A trailer's parking stand swings through 90 degrees on an M12 bolt between two steel cheeks whose inner faces are 52 mm apart. This part goes over the bolt, so that the bolt can be tightened to 20 kN while the stand's post, a square tube 50 mm wide with 3 mm walls and 18.5 mm holes for this part, still turns freely. The post may press on it with 3 kN when the machine is parked. It sits low down in mud and rain, and we need 400 a year.

The clamping force must go from cheek to cheek without touching the post. A sleeve exactly 52 mm long does that, and leaves the 50 mm post 1 mm of play on each side.

I cut it from steel tube, 18 mm outside with a 2.5 mm wall. The 13 mm bore slides over the M12 bolt. The wall's section is 122 mm², so 20 kN gives 164 MPa, below the 235 MPa of S235. A bolt tightened to its own full strength would crush it, so the torque has to be given to the fitter.

The post's two walls bear on 2 × 3 × 18 = 108 mm², which is 28 MPa under 3 kN, low for a joint that is only swung by hand. Sawing to length is the only cutting needed. Zinc plating keeps the thin wall from rusting.

The model, in OpenSCAD:

```openscad
// Stand sleeve.

$fn = 96;

STAND_GAP = 52;
SPACER_D = 18;

d = SPACER_D;
length = STAND_GAP;
bore = 13;

eps = 0.01;

difference() {
    cylinder(d = d, h = length);
    translate([0, 0, -eps])
        cylinder(d = bore, h = length + 2 * eps);
}
```
